This plate is the earthed floor of a power module and carries about 2,000 W into a liquid cooler. Datum: middle of the cooler face, z up, mm.

- Plan 100 x 140. Two circuits with copper undersides, 82 x 45.5, are soldered on at z = 4, y = ±24.5.
- Four M6 bolts at (±43, ±63.5) are all that presses it down; the greased middle must touch too.
- It encloses a porous SiC plate, 94 x 134, from z = 0.5 to 3.5, and fills its pores. That plate is notched 16 square at the M6 bolts and 11 square at x = 0 and ±22.5, y = ±62. Nine 3 mm pips on a 30 x 52 grid reach both faces.
- The housing has two pins, 2.8 across and 2.2 long, at (0, ±63).
- Four countersunk ST2.9 screws (head cone 6.3) enter from below at (±22.5, ±62) and stay under the face.
- Swings of 80 K; 20,000 a year.

The circuits expand far less than aluminium, so the SiC plate has to govern the expansion. A380 is pressure die cast into its pores and round it. The skins are nearly alike, 0.5 mm above and 0.4 to 0.5 mm below, so that the plate has little reason to bow when it warms.

All holes fall in the core's notches, in plain aluminium that ordinary tools cut: 7 mm for the M6 bolts, 3.3 mm with 6.9 mm countersinks for the screws, whose heads end about 0.2 mm below the face. The pin holes are 3 mm wide and blind, 2.5 mm deep, so nothing leaks through them.

The bolts press only at the corners. The cooler face is therefore convex by 0.1 mm along its length, and tightening the ends pushes the middle down on the grease. Both faces are machined after casting; the sides keep 2° of draft. Nickel plating gives the solder a surface that it wets.

The model, in CadQuery:

```python
"""Baseplate."""

import cadquery as cq

BASE_W, BASE_L, BASE_T, BASE_R = 100, 140, 4, 6
FIX_D, FIX_GRID = 7, (86, 127)  # 100 x 140 dual package: ISO 4762 M6 with ISO 7089 washers, which also earth the base
BASE_DRAFT, BASE_CHAMFER = 2, 0.3
CROWN = 0.1  # the cooler face is convex along its length, so that the bolts press its middle down
CORE, CORE_R, SKIN = (94, 134), 3, 0.5  # AlSiC between two like skins: the plate expands as the substrates do
FIX_NOTCH, END_NOTCH = 16, 11  # in the core, so that all holes lie in plain aluminium
PIP_D, PIP_GRID = 3, (30, 52, 3, 3)  # the die clamps the core by these; they end flush, beside the substrates
DOWEL_L = 2.2
DOWEL_HOLE = 3
DOWEL_PITCH = 126
GAP = 0.3
EDGE_R = 1
HEAD_CONE_D = 6.3
TAB_PITCH = 22.5
OUTER_ROW = 62
NEST_GRID = (TAB_PITCH, 2 * OUTER_ROW, 3, 2)
SCREW_SUNK = 0.3
SCREW_CLEAR = 3.3
SCREW_GRID, SINK_D = (2 * TAB_PITCH, 2 * OUTER_ROW), HEAD_CONE_D + 2 * SCREW_SUNK


def base_faces():
    """What lies between the flat substrate face and the crowned cooler face."""
    rise = 4 * CROWN  # the crown's arc is twice as long as the plate
    return (
        cq.Workplane("YZ", origin=(-BASE_W, 0, 0))
        .moveTo(-BASE_L, rise)
        .threePointArc((0, 0), (BASE_L, rise))
        .lineTo(BASE_L, BASE_T)
        .lineTo(-BASE_L, BASE_T)
        .close()
        .extrude(2 * BASE_W)
    )


def make_base_core():
    plan = (
        cq.Sketch()
        .rect(*CORE)
        .rarray(*FIX_GRID, 2, 2)
        .rect(FIX_NOTCH, FIX_NOTCH, mode="s")
        .reset()
        .rarray(*NEST_GRID)
        .rect(END_NOTCH, END_NOTCH, mode="s")
        .reset()
        .vertices()
        .fillet(CORE_R)
    )
    core = (
        cq.Workplane("XY", origin=(0, 0, SKIN))
        .placeSketch(plan)
        .extrude(BASE_T - 2 * SKIN)
        .faces("|Z")
        .edges()
        .fillet(EDGE_R)
    )
    pips = cq.Workplane("XY").rarray(*PIP_GRID).circle(PIP_D / 2).extrude(1.5 * BASE_T, both=True)
    return core.union(pips)


outline = cq.Sketch().rect(BASE_W, BASE_L).vertices().fillet(BASE_R)

base = (
    cq.Workplane("XY")
    .placeSketch(outline)
    .extrude(BASE_T, taper=BASE_DRAFT)
    .faces(">Z")
    .workplane(origin=(0, 0, 0))
    .rarray(*FIX_GRID, 2, 2)
    .hole(FIX_D)
)
base = base.faces("|Z").edges().chamfer(BASE_CHAMFER)
base = (
    base.faces("<Z")
    .workplane(origin=(0, 0, 0))
    .rarray(*SCREW_GRID, 2, 2)
    .cskHole(SCREW_CLEAR, SINK_D, 90)
)
base = (
    base.faces(">Z")
    .workplane(origin=(0, 0, 0))
    .pushPoints([(0, -DOWEL_PITCH / 2), (0, DOWEL_PITCH / 2)])
    .hole(DOWEL_HOLE, DOWEL_L + GAP)
)

result = base.intersect(base_faces()).cut(make_base_core())
```
